Peeled cover film travels from the tape to a pull wheel over three guide rollers, all alike. Datum: the seat face of the roller's pin.
- Pin: fixed steel, 3.95 mm diameter, with 12.7 mm between its seat and a 6 mm head.
- Film: 9.3 mm wide, thin, sometimes twisted before or after the roller. It must not climb off.
- Film pull: up to 4.3 N, so up to 8.6 N on the roller when the film turns right back.
- The roller must start easily with each short pull, up to five times a second, and run without regular oiling.
- Paper dust, 15 to 35 °C.
- 9,000 a year, three per feeder.

Acetal runs on a steel pin without oil and is light enough to start with each pull. At 9,000 a year, moulding pays. The load is small: 8.6 N over 4 × 12.4 mm is 0.17 MPa.

The roller is 12.4 mm long, which leaves 0.3 mm of end play on the pin. Its barrel is 8.2 mm across and 10.4 mm wide between the flanges, 1.1 mm more than the film. The flanges are 11 mm across, so they stand 1.4 mm above the film and hold it when it arrives twisted. Small cones lead from barrel to flange.

Two side cores form the barrel, since the flanges would lock the part in a plain mould. The bore tapers from 4.35 to 4.1 mm for release and still clears the pin at its narrow end. The barrel's wall is about 2 mm throughout.

The part in FreeCAD (millimetres):

```python
"""Idler. The 9.3 mm film runs between its two flanges."""

import math

import FreeCAD as App
import Part
from FreeCAD import Vector

IDLER_LENGTH, IDLER_RIM = 12.4, 0.8

barrel = IDLER_LENGTH - 2 * IDLER_RIM - 0.4
barrel_start = IDLER_RIM + 0.2
barrel_end = barrel_start + barrel

section = Part.Face(Part.makePolygon([
    Vector(0, 0, 0),
    Vector(11 / 2, 0, 0),
    Vector(11 / 2, 0, IDLER_RIM),
    Vector(8.2 / 2, 0, barrel_start),
    Vector(8.2 / 2, 0, barrel_end),
    Vector(11 / 2, 0, IDLER_LENGTH - IDLER_RIM),
    Vector(11 / 2, 0, IDLER_LENGTH),
    Vector(0, 0, IDLER_LENGTH),
    Vector(0, 0, 0),
]))
idler = section.revolve(Vector(0, 0, 0), Vector(0, 0, 1), 360)

# The bore narrows from the top down to z = 0
top_radius = 4.35 / 2
bottom_radius = top_radius - IDLER_LENGTH * math.tan(math.radians(0.55))
bore = Part.makeCone(bottom_radius, top_radius, IDLER_LENGTH)

result = idler.cut(bore)
Part.show(result)
```
